- Closes the neck of a glass funnel while it is shaken by hand, and is then twisted loose and lifted out.
- Datum: the socket's mouth, z = 0, z upward.
- Ground glass socket: taper 1:10, 18.8 mm at the mouth, 16.6 mm at 22 mm depth.
- A handle bar 7.6 mm across runs through the stopper at z = 13.2, square to its axis, and is pushed in from one side. It must sit tight.
- Caps on the bar begin 15.5 mm from the stopper's axis; stay clear of them.
- 40 N on one end of the handle, 29 mm from the axis. Vapour at 0.3 bar pushes upward while a hand holds the stopper in.
- Acids, alkalis and solvents at 5 to 60 °C; no grease.
- 5,000 a year, and the material must be used sparingly.

A dry seal against ground glass in any solvent means PTFE, cut from rod. The cone fills the socket over its full 22 mm, with a 0.6 mm lead-in at its foot. A 5 mm collar follows, then a head of 17.6 mm with a thin flange on top.

The bar's hole is 7.5 mm, 0.1 mm tight, with a 90° countersink at each end to lead the bar in. The countersinks go 1.05 mm deep, because the round head falls away by 0.84 mm at the hole's sides. They leave 15.5 mm of full hole. On that length, 40 N at the handle's end presses the hole with about 4.2 MPa, and PTFE yields near 10.

The head is plain, so the 19 mm flange sets the stock, and 20 mm rod is enough. Two bosses, 8.8 mm across, would lengthen the hole to 23 mm, but it is strong enough without them, and their 0.65 mm walls would add little grip. They would also call for 25 mm rod: 56% more PTFE. The flange ends 9.5 mm from the axis, 6 mm clear of the caps.

The model, in FreeCAD:

```python
"""Stopper."""

import FreeCAD as App
import Part
from FreeCAD import Vector

JOINT_TAPER = 1 / 10
SOCKET_D, SOCKET_L = 18.8, 22  # the stopper's cone fills the socket
COLLAR_H = 5
STOPPER_D, STOPPER_H = 17.6, 22
FLANGE_D, FLANGE_H = 19, 0.6
LEAD_IN = 0.6
CROSS_Z = 13.2
CROSS_HOLE_D, CROSS_HOLE_L = 7.5, 15.5  # the full hole between its countersinks
CROSS_SINK_L = 2  # the 90-degree countersinks run out clear of the head


def socket_r(z):
    """Radius of the 19/22 taper, z above its mouth."""
    return (SOCKET_D + JOINT_TAPER * z) / 2


STOPPER_CONE = [(-SOCKET_L, socket_r(-SOCKET_L) - LEAD_IN), (LEAD_IN - SOCKET_L, socket_r(LEAD_IN - SOCKET_L)),
                (0, socket_r(0)), (COLLAR_H, socket_r(0)), (COLLAR_H + (SOCKET_D - STOPPER_D) / 2, STOPPER_D / 2)]
STOPPER_FLANGE = [(STOPPER_H, FLANGE_D / 2), (STOPPER_H - FLANGE_H, FLANGE_D / 2),
                  (STOPPER_H - FLANGE_H - (FLANGE_D - STOPPER_D) / 2, STOPPER_D / 2)]

# Head, plain so that 20 mm rod is enough, between the 19/22 cone with its collar and the top flange
outline = [(-SOCKET_L, 0), *STOPPER_CONE, *reversed(STOPPER_FLANGE), (STOPPER_H, 0)]
points = [Vector(0, r, z) for z, r in outline]
profile = Part.Face(Part.makePolygon(points + points[:1]))
stopper = profile.revolve(Vector(0, 0, 0), Vector(0, 0, 1), 360)

# Hole for the bar, countersunk from both sides
hole_x, hole_r = CROSS_HOLE_L / 2, CROSS_HOLE_D / 2
sink_x, sink_r = hole_x + CROSS_SINK_L, hole_r + CROSS_SINK_L
outline = [(-sink_x, 0), (-sink_x, sink_r), (-hole_x, hole_r), (hole_x, hole_r), (sink_x, sink_r), (sink_x, 0)]
points = [Vector(x, r, CROSS_Z) for x, r in outline]
profile = Part.Face(Part.makePolygon(points + points[:1]))
stopper = stopper.cut(profile.revolve(Vector(0, 0, CROSS_Z), Vector(1, 0, 0), 360))

result = stopper
Part.show(result)
```
